This bar crosses the front of a harrow's tooth lattice. Distances run along it from the first tooth.

- Four teeth come up through it at 0, 254, 508 and 762 mm. Each has a 1/2 in stud, and a nut with a 26 mm flange tightened to about 20 kN.
- Under it at each tooth lies a diagonal bar with a flat top 35 mm wide. The nuts' seats are 17 mm above those tops.
- Two draw straps cross its top. Each has a pair of 5.2 mm holes for 5 mm rivets, over the bar's middle line at 169 and 185 mm, and at 677 and 693 mm. The rivets' inner heads are 8.8 mm across.

A strap can lift the bar with 1.6 kN. It runs in soil and stones. We use 800 a year.

The bar has to be 17 mm high, stand up to a 20 kN nut and leave room for rivet heads underneath. A rolled channel with its open side down does all three. Its legs stand on the diagonals, and the nut's flange just spans the 25 mm between them. I use 35 × 17 × 5 mm in S355, sawn to 802 mm, which leaves 20 mm past the end teeth.

A strap's lift falls between two teeth: 1.6 kN × 177 × 77 / 254 mm gives about 86 N·m. Over 612 mm³ at a rivet hole that is about 140 MPa.

The tooth holes are 13.5 mm and the rivet holes 5.2 mm, all on the middle line. Inside, the web is flat for 20 mm between the rolled roots, so an 8.8 mm rivet head clears them by 5.6 mm. All holes are pierced in one jig.

The part in OpenSCAD (millimetres):

```openscad
// Front bar. Lies on its back, open side up, with the first tooth's hole at the origin.

$fn = 96;
eps = 0.01;

IN = 25.4;
SIDES = [-1, 1];
STAKE_PITCH = 20 * IN;
SHACKLE_WIRE = 8;
SHACKLE_BOW = 21.3;
SHACKLE_L = 31;
SHACKLE_PIN = 9.5;
ROW = 315;
PITCH = 10 * IN;
SHIFT = 3 / 5 * PITCH;  // a diagonal's step to the side from row to row: the five rows cut a track every 2 in
FIRST = [0, 0, -1, -2, -2];  // the first diagonal of each row
ROW_TEETH = 4;
BAR_W = 35;  // rolled channel, open side down; its roots of R2.5 are drawn sharp
BAR_H = 17;
BAR_END = 20;
BAR_T = 5;  // stays elastic while a section tips over a stone, with 1.2 kN on one front tooth
TOOTH_HOLE = 13.5;
CHAIN_HOLES = [for (n = [0 : 1]) 140 + n * STAKE_PITCH];  // in a cross bar, from its first tooth
LIFT_ROW = 1;
FRONT_ROW = 4;
FRONT_X = -150;
STRAP_W = 36;
EYE_D = 14;
STRAP_ROOTS = [[3, -1], [3, 1]];
RIVET_HOLE = 5.2;
RIVET_PITCH = 16;
CLAMP_BOLT = 87;
CHAIN_SPACER_D = 20;
CHAIN_SPACER_L = 11.1;
SHACKLE_REACH = SHACKLE_L + (SHACKLE_PIN - SHACKLE_BOW) / 2;  // from the centre of the bow to the pin
SHACKLE_SEAT = [
    (CHAIN_SPACER_D - SHACKLE_BOW) / 2 - CLAMP_BOLT, 0, (SHACKLE_WIRE - CHAIN_SPACER_L) / 2
];  // the shackle of a strap's drag chain, on the clamp that holds it
DRAG_X = (SHACKLE_SEAT[0] - SHACKLE_REACH) * cos(45) - SHACKLE_SEAT[2] * sin(45);
RIM = (STRAP_W - EYE_D) / 2;

// Where a crossing lies; y from the middle between the section's two stakes.
function crossing(row, k) = [
    FRONT_X - (FRONT_ROW - row) * ROW,
    (row - LIFT_ROW) * SHIFT + k * PITCH - (CHAIN_HOLES[0] + CHAIN_HOLES[1]) / 2
];

STRAP_ROOT = crossing(STRAP_ROOTS[0][0], STRAP_ROOTS[0][1]) + [0, STAKE_PITCH / 2];  // y from its stake
STRAP_RUN = [DRAG_X - (RIM + EYE_D) / 2, 0] - STRAP_ROOT;  // to its eye
STRAP_ANGLE = atan2(STRAP_RUN[1], STRAP_RUN[0]);
RIVET_RUNS = [for (side = SIDES) [ROW, ROW * tan(STRAP_ANGLE) + side * RIVET_PITCH / 2]];  // from the strap's root
RIVET_SPOTS = [
    for (root = STRAP_ROOTS, run = RIVET_RUNS)
        crossing(root[0], root[1]) + run - crossing(FRONT_ROW, FIRST[FRONT_ROW])
];
FRONT_BAR_HOLES = [for (spot = RIVET_SPOTS) [spot[1], 0, RIVET_HOLE]];  // along the bar, across it, diameter

function bar_holes(count, pitch) = [for (n = [0 : count - 1]) n * pitch];

holes = bar_holes(ROW_TEETH, PITCH);
small_holes = FRONT_BAR_HOLES;
length = holes[ROW_TEETH - 1] + 2 * BAR_END;

module bar_hole(x, y, diameter) {
    translate([x, y, -eps])
        cylinder(d = diameter, h = BAR_T + 2 * eps);
}

module bar() {
    difference() {
        translate([-BAR_END, -BAR_W / 2, 0])
            cube([length, BAR_W, BAR_H]);
        translate([-BAR_END - eps, -BAR_W / 2 + BAR_T, BAR_T])
            cube([length + 2 * eps, BAR_W - 2 * BAR_T, BAR_H]);
        for (x = holes)
            bar_hole(x, 0, TOOTH_HOLE);
        for (hole = small_holes)
            bar_hole(hole[0], hole[1], hole[2]);
    }
}

bar();
```
